- Column section of an electron microscope in which a sliding valve shuts off the gun's vacuum, with a pumped space above the valve.
- Datum: lower joint face on the beam's axis; angles anticlockwise from the right, seen from above; mm.
- Below: a section with a 50.00 recess 2.5 deep, a face ring, and M6 threads on a 128 circle at 25° and every 90°.
- Above, at 45: a flat section with a 49.97 spigot 2 long. Its M6 screws enter by 7 on the same circle, from 58°.
- Valve, 150°, height 19: M20 × 1 stub with a 30 shoulder, seating 70 from the axis on a 24 × 1.5 ring that lies in this part; slide 11.97 across, tip 4 short of the axis when open, stroke 15, keyed by a 2 × 8 pin 20 from the axis that stands 1.5 into the slide's bore.
- Valve seat, from below: 15.97 neck, 19.97 foot with its top at 3.
- Ion pump pipe, 90°, height 23: 31.75 across, ending 51 from the axis.
- Room: 154.9 diameter.
- 60 a year.

Sections that stack on one axis are best turned, so that spigot, recess and beam hole share it. The ports are then milled. 304L is non-magnetic beside the beam, and takes the welds of pump pipe and valve seat.

The body is 154 across and 45 high. Its 49.97 spigot and 50.00 recess are ground. Round the recess a groove holds 3 mm cord.

The slide's 12 mm bore runs 13 past the axis. The shut slide reaches 11, so its tip stays guided and does not strike the end. The hole for the key pin is drilled from the top, inside the sealing ring, so it cannot leak to the air.

From below, the bore steps through 30, 20 and 16 for the valve seat. Above the slide only a 4 mm hole is left for the beam. A 10 mm cross hole, 13 above the slide's axis, opens this hole to the pump pipe with the valve open or shut.

The screws' heads are sunk 7, below the joint.

The pump pipe's socket is bored to 31.9. Tube can run 0.13 over its size, to 31.88, and would not enter a socket of the pipe's own 31.75.

The part in CadQuery (millimetres):

```python
"""Valve block. The gun valve's slide crosses the beam here, under the space that the ion pump empties."""

from math import cos, radians, sin
import cadquery as cq

CLEARANCE = {6: 6.6}
CAP_HEAD = {6: 10}
UNDER_TIP = {6: 3.5}  # a blind tapped hole is so much deeper than its screw
STUB_SEAL = 24
RUN = 0.03
LEAD_IN = 0.5
CROSS_PIN = (2, 8)

# The cord of an FKM face seal and its groove: squeezed 23 to 24% to a metal stop.
CORD_WIDTH, CORD_DEPTH = 3.9, 2.3

VALVE_BLOCK_Z = 1180
CONDENSER_Z = 1225
SECTION_D = 154
SECTION_CIRCLE = 128
SPIGOT_D = 50
COLUMN_SEAL = 63
BOLT_M, BOLT_LENGTH, BOLT_GRIP, BOLT_SINK = 6, 45, 38, 7
VALVE_BLOCK_BOLTS_START = 25
CONDENSER_BOLTS_START = 58
RECESS_DEPTH = 2.5
STUB_SEAT = 70
STUB_FACE = 98
STUB_THREAD = 20
STUB_DEPTH = 13

GUN_VALVE_AZIMUTH = 150
GUN_VALVE_Z = 1199
SLIDE_D = 12
SLIDE_KEY_R = 20
ION_PIPE_Z = 1203
ION_PIPE_D = 31.75
PIPE_PLAY = 0.15  # tube can run 0.13 over its size
ION_PIPE_START = 51


def heading(azimuth):
    return (cos(radians(azimuth)), sin(radians(azimuth)), 0)


def circle_of(d, count, start=45):
    return [(d / 2 * cos(radians(start + 360 * k / count)), d / 2 * sin(radians(start + 360 * k / count))) for k in range(count)]


def bore(d, span, plane="XY", places=((0, 0),)):
    """A cylinder at each place, over span along the plane's normal."""
    return cq.Workplane(plane).workplane(offset=span[0]).pushPoints(places).circle(d / 2).extrude(span[1] - span[0])


top = CONDENSER_Z - VALVE_BLOCK_Z
valve_z = GUN_VALVE_Z - VALVE_BLOCK_Z
way = heading(GUN_VALVE_AZIMUTH)
valve = cq.Plane(origin=(0, 0, valve_z), xDir=(-way[1], way[0], 0), normal=way)
pipe = cq.Plane(origin=(0, 0, ION_PIPE_Z - VALVE_BLOCK_Z), xDir=(-1, 0, 0), normal=(0, 1, 0))

# Half section: spigot, flange, seal groove, recess for the next spigot, stepped beam passage
groove_in, groove_out = (COLUMN_SEAL - CORD_WIDTH) / 2, (COLUMN_SEAL + CORD_WIDTH) / 2
part = (
    cq.Workplane("XZ")
    .polyline([
        (15, -2),
        ((SPIGOT_D - RUN) / 2, -2),
        ((SPIGOT_D - RUN) / 2, 0),
        (SECTION_D / 2, 0),
        (SECTION_D / 2, top),
        (groove_out, top),
        (groove_out, top - CORD_DEPTH),
        (groove_in, top - CORD_DEPTH),
        (groove_in, top),
        (SPIGOT_D / 2 + LEAD_IN, top),
        (SPIGOT_D / 2, top - LEAD_IN),
        (SPIGOT_D / 2, top - RECESS_DEPTH),
        (2, top - RECESS_DEPTH),
        (2, valve_z),
        (8, valve_z),
        (8, 3),
        (10, 3),
        (10, 1),
        (15, 1),
    ])
    .close()
    .revolve(360, (0, 0, 0), (0, 1, 0))
)

# Slide passage, M20 x 1 thread and spot face for the port stub
part = (
    part
    .cut(bore(SLIDE_D, (-13, STUB_SEAT - STUB_DEPTH), valve))
    .cut(bore(STUB_THREAD, (STUB_SEAT - STUB_DEPTH, STUB_SEAT), valve))
    .cut(bore(31, (STUB_SEAT, STUB_FACE), valve))
)

# A face groove for a ring of 1.5 cord, under the shoulder of the screwed stub
shoulder_groove = (
    cq.Workplane(valve)
    .workplane(offset=STUB_SEAT - 1.15)
    .circle(STUB_SEAL / 2 + 1.75)
    .circle(STUB_SEAL / 2 - 0.25)
    .extrude(1.15)
)
part = part.cut(shoulder_groove)

# Ion pipe socket and its pumping passage
part = (
    part
    .cut(bore(25, (36, ION_PIPE_START), pipe))
    .cut(bore(ION_PIPE_D + PIPE_PLAY, (ION_PIPE_START, 90), pipe))
    .cut(bore(10, (-3, ION_PIPE_START), pipe, [(0, 9)]))
)

# Slide key
key = [(SLIDE_KEY_R * way[0], SLIDE_KEY_R * way[1])]
key_z = valve_z + SLIDE_D / 2 - 1.5
part = (
    part
    .cut(bore(CROSS_PIN[0], (key_z, key_z + CROSS_PIN[1]), places=key))
    .cut(bore(4, (key_z + CROSS_PIN[1], key_z + 25), places=key))
)

# Clearance holes and counterbores for the block's own screws
own_bolts = circle_of(SECTION_CIRCLE, 4, VALVE_BLOCK_BOLTS_START)
part = (
    part
    .cut(bore(CLEARANCE[BOLT_M], (-0.1, BOLT_GRIP + 0.1), places=own_bolts))
    .cut(bore(CAP_HEAD[BOLT_M] + 1, (BOLT_GRIP, BOLT_GRIP + BOLT_SINK), places=own_bolts))
)

# Tapped holes for the condenser's screws
tap_bottom = top + BOLT_GRIP - BOLT_LENGTH - UNDER_TIP[BOLT_M]
part = part.cut(bore(BOLT_M, (tap_bottom, top + 0.1), places=circle_of(SECTION_CIRCLE, 4, CONDENSER_BOLTS_START)))

result = part
```
